Design the clockwise propeller (seen from above) for a 666 g camera quadcopter with four rotors. Each aircraft has two, so 100,000 a year plus spares.

- Thrust: 1.63 N in hover at about 6,650 rpm, for as little power as possible; 3.7 N at 10,000 rpm, with 0.05 N m from the motor.
- Motor, measured from the top of its 23 mm bell: a 3 mm shaft stands 5.7 mm high, with an M1.6 thread 5.5 mm deep in its end. Two drive pins, 1.95 mm in diameter and 1.6 mm high, stand opposite each other at 4.2 mm radius.
- The user changes it with one small key.
- For packing it is turned in line with the arm, and nothing may then reach more than 103 mm from the shaft's axis. In flight, the next rotor's axis is 184 mm away, and the discs should hardly overlap in plan.
- Grass, light knocks, 0 to 40 °C.

Low hover power asks for a large disc, and the neighbouring rotor limits it: at 92 mm radius the two discs just meet in plan. I mould hub and both blades in one piece of glass-filled nylon, which is stiff enough to hold its twist and needs no pivots.

The chord is widest, 22 mm, at a third of the radius and tapers to about 7 mm at the tip. The pitch falls from 17° there to 4° at the tip, because the tip moves faster. Sections have 5 % camber and a round nose. The trailing edge is 0.8 mm, so that the mould fills; a finer one would drag less.

At 10,000 rpm a 2.4 g blade pulls on its root with 0.0024 x 0.043 x 1,047² = 113 N. Measured square to the blade, the root is about 2.1 mm thick, and the tip 1 mm.

The 14 mm hub has six cored holes that keep its walls even, and two of them take the drive pins. An M1.6 screw clamps a 1.7 mm web over the shaft's end, with its head sunk flush.

The counter-clockwise propeller fits the same shaft and pins, and without a mark the user could easily swap the two. On the wrong motor a propeller pushes down, and the aircraft tips over at take-off. So both blades carry a raised "CW" on top near the root, 3 mm high and 0.2 mm proud. The four motors are alike, so I ask the arms' designer for the same mark, in the same size, on top of the two arms that carry this propeller, next to the motor. The counter-clockwise propeller and its arms stay plain. The pins still let the wrong one on, so the user has to look.

The part in CadQuery (millimetres):

```python
"""CW propeller."""

import math
import cadquery as cq

DRAFT = 1.0
BELL_TOP = 16.8
SHAFT_D, SHAFT_TOP, DRIVE_PIN_R = 3, 22.5, 4.2
BLADE = [(4, -3.8, 6.5, 4.2, 1.9, 2.4), (8.5, -4.7, 6.5, 4.4, 1.9, 2.3), (13.5, -6.1, 6.5, 5.8, 1.6, 2.1), (18.5, -6.9, 6.6, 10.2, 1, 1.9), (24, -7.4, 6.7, 13.1, 0.3, 1.8),
         (31, -7.6, 6.7, 13.4, 0.1, 1.8), (40, -7.4, 6.7, 12.7, 0.9, 1.7), (51, -6.7, 6.7, 11.6, 2, 1.6), (62, -5.5, 6.6, 10.2, 3.2, 1.4),
         (73, -4.1, 6.5, 8.8, 4.3, 1.3), (83, -2.6, 6.4, 7.5, 5.2, 1.1), (92.5, -0.9, 6.3, 6.3, 5.8, 1)]
BLADE_CAMBER = 0.05
BLADE_EDGE = 0.8  # the trailing edge is the least wall that fills in glass-filled nylon
HUB_R, HUB_FOOT_R, HUB_RIM, HUB_TOP, HUB_SEAT = 7, 6.4, 7.2, 9.2, 7.6
# The letters C and W on top of each blade, which tell it from the counter-clockwise propeller
MARK = [[(15, -1.5), (17.2, -1.5), (17.2, -0.9), (15.6, -0.9), (15.6, 0.9), (17.2, 0.9), (17.2, 1.5), (15, 1.5)],
        [(17.9, 1.5), (18.9, -1.5), (19.5, -1.5), (20.2, 0.6), (20.9, -1.5), (21.5, -1.5), (22.5, 1.5), (21.9, 1.5), (21.2, -0.6), (20.5, 1.5), (19.9, 1.5), (19.2, -0.6), (18.5, 1.5)]]
MARK_PROUD = 0.2


def slope(degrees):
    return math.tan(math.radians(degrees))


def outline(corners, z, inset):
    """A closed line at height z through anticlockwise corners (x, y), moved in by the inset."""
    count = len(corners)
    points = [cq.Vector(x, y, z) for x, y in corners]
    ways = [(points[(k + 1) % count] - points[k]).normalized() for k in range(count)]
    tips = []
    for k, point in enumerate(points):
        a, b = ways[k - 1], ways[k]
        tips.append(point + (b - a) * (inset / a.cross(b).z))
    return cq.Wire.makePolygon(tips, close=True)


def prism(plan, z0, z1, datum):
    """A plan drawn from z0 up to z1 with draft, true to size at the datum."""
    return cq.Solid.makeLoft([outline(plan, z, (z - datum) * slope(DRAFT)) for z in (z0, z1)], True)


def peg(z0, z1, d, draft=DRAFT):
    """A boss or cored hole of diameter d at z0, which narrows toward z1."""
    length = abs(z1 - z0)
    return cq.Solid.makeCone(d / 2, d / 2 - length * slope(draft), length, cq.Vector(0, 0, z0), cq.Vector(0, 0, math.copysign(1, z1 - z0)))


def blade():
    """Lofted through cambered sections with the thickness of the NACA four-digit series: a round nose and a tapering tail."""
    rows, stations = [], [(k / 7) ** 2 for k in range(8)]
    for r, lead_y, lead_z, trail_y, trail_z, thickness in BLADE:
        chord, points = trail_y - lead_y, []
        for s, side in [(s, 1) for s in stations[:0:-1]] + [(s, -1) for s in stations]:
            half = 5 * (thickness - 0.3 * BLADE_EDGE) * (0.2969 * s ** 0.5 - 0.126 * s - 0.3516 * s ** 2 + 0.2843 * s ** 3 - 0.1036 * s ** 4) + s * BLADE_EDGE / 2
            points.append(cq.Vector(r, lead_y + s * chord, lead_z + s * (trail_z - lead_z) + 4 * BLADE_CAMBER * chord * s * (1 - s) + side * half))
        rows.append(cq.Wire.assembleEdges([cq.Edge.makeSpline(points, parameters=list(range(len(points)))), cq.Edge.makeLine(points[-1], points[0])]))
    return cq.Workplane(obj=cq.Solid.makeLoft(rows))


def under_root(reach):
    """All that lies under the chord of a blade's root, on that blade's side of the hub."""
    _, lead_y, lead_z, trail_y, trail_z, _ = BLADE[0]
    return (
        cq.Workplane("YZ")
        .polyline([(-reach, -reach), (reach, -reach), (reach, trail_z), (trail_y, trail_z), (lead_y, lead_z), (-reach, lead_z)])
        .close()
        .extrude(reach)
    )


tip, lead_y, _, trail_y, *_ = BLADE[-1]
waist = (
    cq.Workplane("XY", origin=(0, 0, -1))
    .circle(HUB_R + 1)
    .extrude(HUB_RIM + 1)
    .cut(cq.Workplane(obj=peg(HUB_RIM, -1, 2 * HUB_R - 0.1, math.degrees(math.atan2(HUB_R - HUB_FOOT_R, HUB_RIM)))))
    .intersect(under_root(12))
)
plan = (
    cq.Workplane("XY", origin=(0, 0, -2))
    .polyline([(0, -20), (tip - 8, lead_y - 4.5), (tip - 0.3, lead_y + 0.3), (tip - 0.3, trail_y + 0.3), (tip - 12, 20), (0, 20)])
    .close()
    .extrude(14)
    .edges("|Z and >X")
    .fillet(2)
)
wing = blade().intersect(plan)
raised = blade().translate((0, 0, MARK_PROUD))  # the letters end in this copy's upper face, so they follow the blade
mark = [cq.Workplane(obj=prism(letter, 2, 8, datum=6)).intersect(raised) for letter in MARK]

# The hub, with its shoulder rounded to a radius of 3
shoulder = math.atan2(HUB_TOP - HUB_RIM, HUB_R - 3.6)
run = 3 * math.tan(shoulder / 2)
prop = (
    cq.Workplane("XZ")
    .moveTo(0, 0)
    .lineTo(HUB_R + 0.08, 0)
    .lineTo(HUB_R, HUB_RIM)
    .lineTo(3.6 + run * math.cos(shoulder), HUB_TOP - run * math.sin(shoulder))
    .tangentArcPoint((3.6 - run, HUB_TOP), relative=False)
    .lineTo(0, HUB_TOP)
    .close()
    .revolve(360, (0, 0, 0), (0, 1, 0))
)

for angle in (0, 180):
    prop = prop.cut(waist.rotate((0, 0, 0), (0, 0, 1), angle))
for piece in [wing] + mark:
    for angle in (0, 180):
        prop = prop.union(piece.rotate((0, 0, 0), (0, 0, 1), angle))

# cores; two take the bell's drive pins
core = peg(0, HUB_RIM - 0.6, 2.1)
prop = prop.cut(cq.Workplane("XY").polarArray(DRIVE_PIN_R, 0, 360, 6).eachpoint(lambda loc: core.moved(loc)))

prop = (
    prop.cut(cq.Workplane(obj=peg(0, SHAFT_TOP - BELL_TOP + 0.2, SHAFT_D + 0.25)))
    .cut(cq.Workplane(obj=peg(0, 0.4, SHAFT_D + 0.8, 40)))
    .cut(cq.Workplane("XY").circle(1.8 / 2).extrude(HUB_TOP))
    .cut(cq.Workplane(obj=peg(HUB_TOP, HUB_SEAT, 3.3)))
)

result = prop
```
